Design the load-bearing frame of a moving stage light's yoke: it joins the pan shaft to one tilt bearing and to a separate flat arm that carries the other. Origin: centre of the pan shaft's top face; y along the tilt axis, z up.

- Pan shaft: 34 mm flange, four M4 threads on 13 mm radius at 45°, wires through an 11 mm bore.
- Tilt axis: z 116. The bearing housing sits against y -72, with M3 screws 16.5 mm either side and 2 mm pins on that radius at 30° and 210°. Its 17 mm pivot comes in from above. The housing is open toward this arm, which must keep the 26 mm bearing in and let the pulley hub's 19.5 mm neck turn.
- NEMA 17 motor on the same face, z 27.5, with 1 mm of belt adjustment each way.
- Tilt stops: two M3 cap screws in the arm's outer face, x -19.9, z 104.5 and 127.5. A lug on the belt pulley meets their heads.
- Home sensor: a Hall board against y -72, M3 at x ±10, z 90.5. It reads the lug's magnet through a window 11 mm wide and 9.5 high.
- Separate arm: inner face y 72; M3 at x ±12, z 13.5 and 23.5; pins at x ±21, z 18.5.
- Covers: M3 at y ±25, z 10.5, seated on x ±33.

Stay within x ±35. Load: 50 N sideways at the tilt axis. 3,000 a year.

One bent sheet can give the floor, the drive-side arm, a short upstand for the separate arm and two low flanges for the covers. I use 3 mm S235, laser cut, bent and zinc plated. It is thick enough to tap M3 directly, so the cover and arm screws need no nuts.

The arm is 54 mm wide. Its weakest section is at the motor's 22.4 mm pilot slot, where 31.6 mm remains. With all 50 N on this arm, 89.5 mm above, the stress is 50 x 89.5 / (31.6 x 3² / 6) = 94 N/mm², against a yield of 235.

The top is a fork: a 23 mm hole with an 18 mm slot upwards, so the 17 mm pivot drops in. The motor's holes are slots 2 mm long between centres, which gives the belt its adjustment. A 13 mm hole in the floor clears the wires, and two holes beside it take a cable tie.

The part in CadQuery (millimetres):

```python
"""Yoke frame. Here z is measured from the ground under the light: the pan shaft's top face lies at z 86.5."""

import math
import cadquery as cq

PLATE = 3
M3_FREE, M4_FREE, M3_SUNK, M3_CONE = 3.4, 4.5, 4, 6.72  # screw holes; the countersink suits ISO 10642
TIE_PITCH = 10
YOKE_TIE = (0, 26)
SENSOR_PITCH = 20
SENSOR_WINDOW = (9.5, 11)
BIG_MOTOR = (42.3, 31, 3, 22, 15)
PILOT = 22
SHAFT_D = 17
LIP_D = 23
HARNESS_D = 11
HOUSING_R = 16.5
LUG_R = 23
LUG_D = 6.5
POST_D = 5.5
SENSOR_R = 25.5
PAN_BOLT_R = 13
TILT, TILT_DROP = 135, 88.5
TILT_Z = 202.5
YOKE_X = 38
YOKE_Y = 99
FRAME_Z = 86.5
FRAME_X = 27
ARM_Y = 72
SHELL_SCREW = (25, 97)
ARM_TOP, ARM_R, ARM_SCREWS = TILT_Z + 22, 16, [(x, z) for z in (100, 110) for x in (-12, 12)]
PIN_D = 2
ARM_PINS = [(-21, 105), (21, 105)]


def polar(radius, degrees):
    return radius * math.cos(math.radians(degrees)), radius * math.sin(math.radians(degrees))


def corners(x, y):
    return [(-x, -y), (x, -y), (x, y), (-x, y)]


def both_sides(half):
    return [(-a, *rest) for a, *rest in half[::-1] if a] + half


def meeting(d1, d2, radius):
    """The angle between two pins that touch on one circle."""
    return 2 * math.degrees(math.asin((d1 + d2) / 4 / radius))


TILT_HOUSING_HOLES = [(-HOUSING_R, 0), (HOUSING_R, 0)]
HOUSING_PINS = [polar(HOUSING_R, a) for a in (30, 210)]
TILT_POSTS = [polar(LUG_R, way * (TILT + meeting(POST_D, LUG_D, LUG_R))) for way in (1, -1)]


def flange(t, width, height, corner=2):
    """A bend of radius t that starts at the origin along x, and its leg, which rises to that height."""
    s = math.sqrt(0.5)
    return (
        cq.Workplane("XZ")
        .moveTo(0, 0)
        .threePointArc((2 * t * s, 2 * t * (1 - s)), (2 * t, 2 * t))
        .lineTo(2 * t, height)
        .lineTo(t, height)
        .lineTo(t, 2 * t)
        .threePointArc((t * s, t * (2 - s)), (0, t))
        .close()
        .extrude(width / 2, both=True)
        .edges("|X and >Z")
        .fillet(corner)
    )


def sensor_seat(hole):
    """The window that a Hall board looks through, and its two screw holes."""
    width, length = SENSOR_WINDOW
    return (
        cq.Workplane("XZ", origin=(0, 0, TILT_Z - SENSOR_R))
        .rect(length, width)
        .extrude(YOKE_Y)
        .edges("|Y")
        .fillet(1)
        .pushPoints([(-SENSOR_PITCH / 2, 0), (SENSOR_PITCH / 2, 0)])
        .circle(hole / 2)
        .extrude(YOKE_Y)
    )


def motor_slots(turn):
    """Slots for a NEMA 17 face, along which the belt is tightened."""
    return (
        cq.Workplane("XZ", origin=(0, 0, TILT_Z - TILT_DROP))
        .slot2D(2 + PILOT + 0.4, PILOT + 0.4, turn)
        .rarray(BIG_MOTOR[1], BIG_MOTOR[1], 2, 2)
        .slot2D(2 + M3_FREE, M3_FREE, turn)
        .extrude(YOKE_Y)
    )


PAN_BOLTS = corners(*polar(PAN_BOLT_R, 45))


def fork():
    """What is cut from the top of an arm: the slot that a pivot drops into, and the holes for its housing's pins."""
    return (
        cq.Workplane("XZ", origin=(0, -ARM_Y, TILT_Z))
        .circle(LIP_D / 2)
        .extrude(PLATE)
        .moveTo(0, 15)
        .rect(SHAFT_D + 1, 30)
        .extrude(PLATE)
        .pushPoints(HOUSING_PINS)
        .circle(PIN_D / 2)
        .extrude(PLATE)
    )


frame = (
    cq.Workplane("XY", origin=(0, 0, FRAME_Z))
    .moveTo(0, -PLATE / 2)
    .rect(2 * FRAME_X, 2 * ARM_Y - 3 * PLATE)
    .moveTo(0, 0)
    .circle(HARNESS_D / 2 + 1)
    .pushPoints(PAN_BOLTS)
    .circle(M4_FREE / 2)
    .pushPoints([(YOKE_TIE[0] + x, YOKE_TIE[1]) for x in (-TIE_PITCH / 2, TIE_PITCH / 2)])
    .circle(M4_FREE / 2)
    .extrude(PLATE)
)

side = flange(PLATE, 2 * SHELL_SCREW[0] + 14, 15).translate((FRAME_X, 0, FRAME_Z))
tall_arm = (
    flange(PLATE, 2 * FRAME_X, ARM_TOP - FRAME_Z, ARM_R)
    .rotate((0, 0, 0), (0, 0, 1), -90)
    .translate((0, PLATE - ARM_Y, FRAME_Z))
)
short_arm = (
    flange(PLATE, 2 * FRAME_X, ARM_SCREWS[-1][1] + 5 - FRAME_Z)
    .rotate((0, 0, 0), (0, 0, 1), 90)
    .translate((0, ARM_Y - 2 * PLATE, FRAME_Z))
)
frame = (
    frame.union(side)
    .union(side.rotate((0, 0, 0), (0, 0, 1), 180))
    .union(tall_arm)
    .union(short_arm)
)

shell_holes = (
    cq.Workplane("YZ")
    .pushPoints(both_sides([SHELL_SCREW]))
    .circle(1.5)
    .extrude(YOKE_X, both=True)
)
arm_holes = (
    cq.Workplane("XZ")
    .pushPoints(ARM_SCREWS)
    .circle(1.5)
    .pushPoints(ARM_PINS)
    .circle(PIN_D / 2)
    .extrude(-YOKE_Y)
)
post_holes = (
    cq.Workplane("XZ", origin=(0, 0, TILT_Z))
    .pushPoints(TILT_POSTS)
    .circle(1.5)
    .extrude(YOKE_Y)
)
frame = (
    frame.cut(shell_holes)
    .cut(arm_holes)
    .cut(motor_slots(90))
    .cut(sensor_seat(3))
    .cut(post_holes)
    .cut(fork())
)

result = (
    frame.copyWorkplane(cq.Workplane("XZ", origin=(0, -ARM_Y - PLATE, TILT_Z)))
    .pushPoints(TILT_HOUSING_HOLES)
    .cskHole(M3_SUNK, M3_CONE, 90, depth=PLATE)
)
```
